Cables rise through the middle of a robot's waist, past gears that run in grease. This part keeps the two apart. It stays still while the turret turns round it. Heights are from the base's seat face.

- Base: a 50 mm bore, 18 mm deep below the seat face.
- Cables: they fill a circle of 39 mm.
- Round it turn a gear and a reducer sleeve, both of 53 mm bore, between heights 18 and 124, at up to about 790 rpm. It mustn't touch them.
- A lip seal for a 50 mm shaft sits at heights 125 to 133 and turns with the turret at up to 150°/s.
- The turret closes in to a 42 mm bore at height 139. The rubber cable grommet in that bore has a lip, 46 mm across, that hangs down to height 137.
- No grease may reach the cables in 15,000 hours.
- Yearly need: 1,500.

A seal lip needs a hard, smooth, round track, so the pipe is C45 steel, turned from tube, ground where the lip runs and blackened. As supplied, C45 is too soft for the lip, at about 200 HB, so the track must be induction hardened to at least 45 HRC before it is ground.

The bore is 44 mm, which leaves room round the 39 mm of cables. With a 50 mm outside the wall is 3 mm, and the gear and sleeve turn 1.5 mm clear of it.

The lowest 16 mm are 0.09 mm over size and press into the base. Above them a collar, 54 mm across and 4 mm high, lands on the seat face. It sets the height during pressing and keeps the pipe from sinking later. The top ends at height 135: 2 mm beyond the seal, so that the lip runs on full material, 4 mm below the turret's shoulder and 2 mm below the grommet's lip. A chamfer on the top edge lets the lip slide on when the turret is lowered. The 0.5 mm of the other edges would narrow the end only to 49 mm, while a relaxed lip for a 50 mm shaft is narrower still and could fold or be cut. So this chamfer is 1.75 mm deep and 3.2 mm long, which narrows the end to 46.5 mm at about 29° to the axis. It starts at height 131.8, still well above the lip, which touches the pipe near the seal's lower face.

The part in CadQuery (millimetres):

```python
"""Cable pipe. z = 0 is its lower end, 16 mm below the base's seat face."""

import cadquery as cq

LEAD_IN = 0.5
TUBE_PRESS = 0.09
# outer and inner steps (diameter, length) from z = 0
PIPE = [(50 + TUBE_PRESS, 16), (54, 4), (50, 131)], [(44, 151)]
LIP_CHAMFER = (1.75, 3.2)  # depth and length at the top edge, where the seal's lip slides on

outer, inner = PIPE
(press_d, press_length), (collar_d, collar_length), (tube_d, _) = outer
bore_d, top = inner[0]
depth, length = LIP_CHAMFER
press_r, collar_r, r, bore_r = press_d / 2, collar_d / 2, tube_d / 2, bore_d / 2
collar_top = press_length + collar_length

result = (
    cq.Workplane("XZ")
    .polyline([
        (press_r - LEAD_IN, 0),
        (press_r, LEAD_IN),
        (press_r, press_length),
        (collar_r - LEAD_IN, press_length),
        (collar_r, press_length + LEAD_IN),
        (collar_r, collar_top - LEAD_IN),
        (collar_r - LEAD_IN, collar_top),
        (r, collar_top),
        (r, top - length),
        (r - depth, top),
        (bore_r + LEAD_IN, top),
        (bore_r, top - LEAD_IN),
        (bore_r, LEAD_IN),
        (bore_r + LEAD_IN, 0),
    ])
    .close()
    .revolve(360, (0, 0), (0, 1))
)
```
